Two hip servos slide into a humanoid's pelvis from behind, and this piece then closes the opening. It must come off again for service. Datum: centre of the pelvis floor, y to the rear, z up.

- The pelvis body ends at y = 34.5. Its outline is 150 mm wide at the floor, 190 at z = 52, and 66 high.
- A notch for the waist, 60 mm wide, runs down to z = 51 and stays open to the rear.
- Bosses for 2.9 mm tapping screws stand at x = ±83, z = 52.
- The front wall's inside is at y = -34.5. It has holes for two 2.2 mm tapping screws at x = 0, z = 14 and 34.
- The servos lie between z = 4 and 44, their ends 5.8 mm apart about the middle.
- The front and rear walls need a tie across the bay.
- Two a year, used indoors.

The cover is a 3 mm plate that repeats the pelvis outline, notch included, with a 2 mm chamfer along its outer edge except at the notch.

The tie has only the 5.8 mm between the servos, so it is a rib 5.2 mm thick, with 0.3 mm of play on each side. It runs 69 mm forward to the front wall. There, two screws enter its end in 1.7 mm pilots, which leave 1.75 mm of plastic on either side. The rib stops at z = 43.7, just under the roof that the servos bear on. Two more screws hold the plate at its outer corners.

Printed in ABS on its outer face, the piece needs no support: the rib simply grows upward from the plate. That direction also gives the visible side the finish of the print bed.

CAD program (CadQuery, mm):

```python
"""Pelvis cover."""

import cadquery as cq

PLAY = 0.3  # round servo cases and between printed pieces that move
CLEAR = {2: 2.4, 2.2: 2.6, 2.5: 2.8, 2.9: 3.4, 3: 3.4}
PILOT = {2.2: 1.7, 2.9: 2.3}
LEG_HALF, LEG_FACE = 20, 26
PELVIS_H, PELVIS_DEPTH, PELVIS_WALL, PELVIS_EDGE = 66, 75, 3, 2
PELVIS_SIDE = [(75, 0), (78, 12), (85, 28), (93, 42), (95, 52), (92, 62), (83, 66)]
NOTCH_W, NOTCH_Z = 60, 51
HORN_PROUD = 2  # of a turn servo's horn under its floor
RIB_T = 5.2
PELVIS_SCREW_Z = (14, 34)
COVER_SCREW = (83, 52)

HIP_SERVO_Z = LEG_FACE - HORN_PROUD
PELVIS_BACK = PELVIS_DEPTH / 2 - PELVIS_WALL
PELVIS_ROOF = HIP_SERVO_Z + LEG_HALF

floor = HIP_SERVO_Z - LEG_HALF

cover = (
    cq.Workplane("XZ", origin=(0, PELVIS_DEPTH / 2, 0))
    .moveTo(*PELVIS_SIDE[0])
    .spline(PELVIS_SIDE[1:], tangents=[(0.15, 1), (-1, 0)], includeCurrent=True)
    .lineTo(0, PELVIS_H)
    .lineTo(0, 0)
    .close()
    .extrude(PELVIS_WALL)
    .mirror("YZ", union=True)
    .faces(">Y")
    .edges()
    .chamfer(PELVIS_EDGE)
)

notch = cq.Workplane("XY", origin=(0, 0, NOTCH_Z)).box(
    NOTCH_W, 2 * PELVIS_DEPTH, PELVIS_H, centered=(True, True, False)
)
cover = cover.cut(notch)

# the web between the servos
web = cq.Workplane("XY", origin=(0, 0, floor)).box(
    RIB_T, 2 * PELVIS_BACK, PELVIS_ROOF - PLAY - floor, centered=(True, True, False)
)
cover = cover.union(web)

rear_screws = (
    cq.Workplane("XZ", origin=(0, PELVIS_DEPTH / 2 + 0.5, 0))
    .pushPoints([(x, COVER_SCREW[1]) for x in (-COVER_SCREW[0], COVER_SCREW[0])])
    .circle(CLEAR[2.9] / 2)
    .extrude(PELVIS_WALL + 1)
)
front_pilots = (
    cq.Workplane("XZ", origin=(0, 1 - PELVIS_DEPTH / 2, 0))
    .pushPoints([(0, z) for z in PELVIS_SCREW_Z])
    .circle(PILOT[2.2] / 2)
    .extrude(-(9.5 + 1))
)

result = cover.cut(rear_screws).cut(front_pilots)
```
